At the front of a small robot's leg arm, a micro servo stands upright and swings the leg. This piece carries it. Take x = 0 where the piece meets the arm's beam, negative toward the nose, and z = 0 at the arm's pivot height. The beam is 2 mm thick, arrives at 30° in plan, spans z = -3 to 11, and has a finger from z = 1.7 to 6.3 that reaches 1 mm past x = 0. Above and below the finger the beam stops 1.4 mm short of x = 0. A flat strip lies below with its top at z = -3 and has a 4.3 x 2.3 mm slot at x = -12. The servo shaft is at x = -15.5, z = 18.7. Its 22.6 x 12.2 mm case is centred 5.3 mm below the shaft, with ear holes for 2.2 mm screws 27.8 mm apart. The foot sees up to 8 N upward and 4.2 N sideways. Supply 20 a year for indoor use.

The servo needs a window and two screw holes in a flat face, and the plate has to lock into a beam and a strip. I cut it from 2 mm acrylic by laser and cement it to both.

A tower 18.5 mm wide rises to z = 30 around the servo. Its window is 12.7 x 23.3 mm, which leaves 2.9 mm of sheet on each side, and the screwed-on case bridges the opening. The ear screws pass through 2.4 mm holes.

Toward the beam the plate is lower, from z = -3 to 11, the beam's own height. An edge notch about 5 mm high takes the beam's finger, so the angled joint does not rely on a butt seam. A 4 mm tab goes down into the strip, which also fixes the 30° angle. The inner corner between tower and low part has a 3 mm radius, because acrylic cracks from sharp corners. The window's four corners have a 0.5 mm radius, as sharp ones would invite a crack where the sheet beside them is as narrow as 2.9 mm; the servo's case still passes.

The model, in CadQuery:

```python
"""Servo plate, drawn flat: y is the brief's z, and the thickness lies along z. x = 0 is the kink, where its fingers lock into the beam."""

import cadquery as cq

SHEET = 2  # cast sheet, picked to within 0.1
TAB_PLAY = 0.3
ST2_2_CLEAR = 2.4
SERVO_L = 22.6
SERVO_AXIS = 6
SERVO_MID = SERVO_AXIS - SERVO_L / 2
EAR_PITCH = 27.8
SERVO_WINDOW = (23.3, 12.7)  # takes any 9 g case up to 23 x 12.4
SERVO_WINDOW_CORNER = 0.5  # against cracks; a square-cornered case of that size still passes
BEAM_BOTTOM = -3
KNEE_TOP = 11
FINGER_OUT, FINGER_BACK = 1, 1.4
FINGER_H = (KNEE_TOP - BEAM_BOTTOM) / 3
RIB_TAB = 4
PLATE_TAB_X = -12
TOWER_X, TOWER_W, TOWER_TOP, TOWER_CORNER, TOWER_ROOT = -15.5, 18.5, 30, 5, 3
LEG_AXIS_Z = 18.7
PLATE_END = TOWER_X - TOWER_W / 2


def patch(x0, x1, y0, y1):
    """A rectangle between two corners, as thick as the sheet."""
    return (
        cq.Workplane("XY")
        .center((x0 + x1) / 2, (y0 + y1) / 2)
        .rect(abs(x1 - x0), abs(y1 - y0))
        .extrude(SHEET / 2, both=True)
    )


def servo_cutout():
    """Window and ear holes for an SG90, about the case's middle."""
    window = cq.Workplane("XY").box(*SERVO_WINDOW, SHEET).edges("|Z").fillet(SERVO_WINDOW_CORNER)
    ears = (
        cq.Workplane("XY")
        .pushPoints([(-EAR_PITCH / 2, 0), (EAR_PITCH / 2, 0)])
        .circle(ST2_2_CLEAR / 2)
        .extrude(SHEET / 2, both=True)
    )
    return window.union(ears)


rear = TOWER_X + TOWER_W / 2
plate = (
    patch(PLATE_END, FINGER_OUT, BEAM_BOTTOM, KNEE_TOP)
    .union(patch(PLATE_END, rear, KNEE_TOP, TOWER_TOP))
    .edges("|Z").edges(">Y").fillet(TOWER_CORNER)
    .edges("|Z").edges(cq.selectors.NearestToPointSelector((rear, KNEE_TOP, 0))).fillet(TOWER_ROOT)
    .cut(patch(-FINGER_BACK, FINGER_OUT, BEAM_BOTTOM + FINGER_H - TAB_PLAY / 2, KNEE_TOP - FINGER_H + TAB_PLAY / 2))
    .union(patch(PLATE_TAB_X - RIB_TAB / 2, PLATE_TAB_X + RIB_TAB / 2, BEAM_BOTTOM - SHEET, BEAM_BOTTOM))
    .cut(
        servo_cutout()
        .rotate((0, 0, 0), (0, 0, 1), 90)
        .translate((TOWER_X, LEG_AXIS_Z + SERVO_MID, 0))
    )
)

result = plate
```
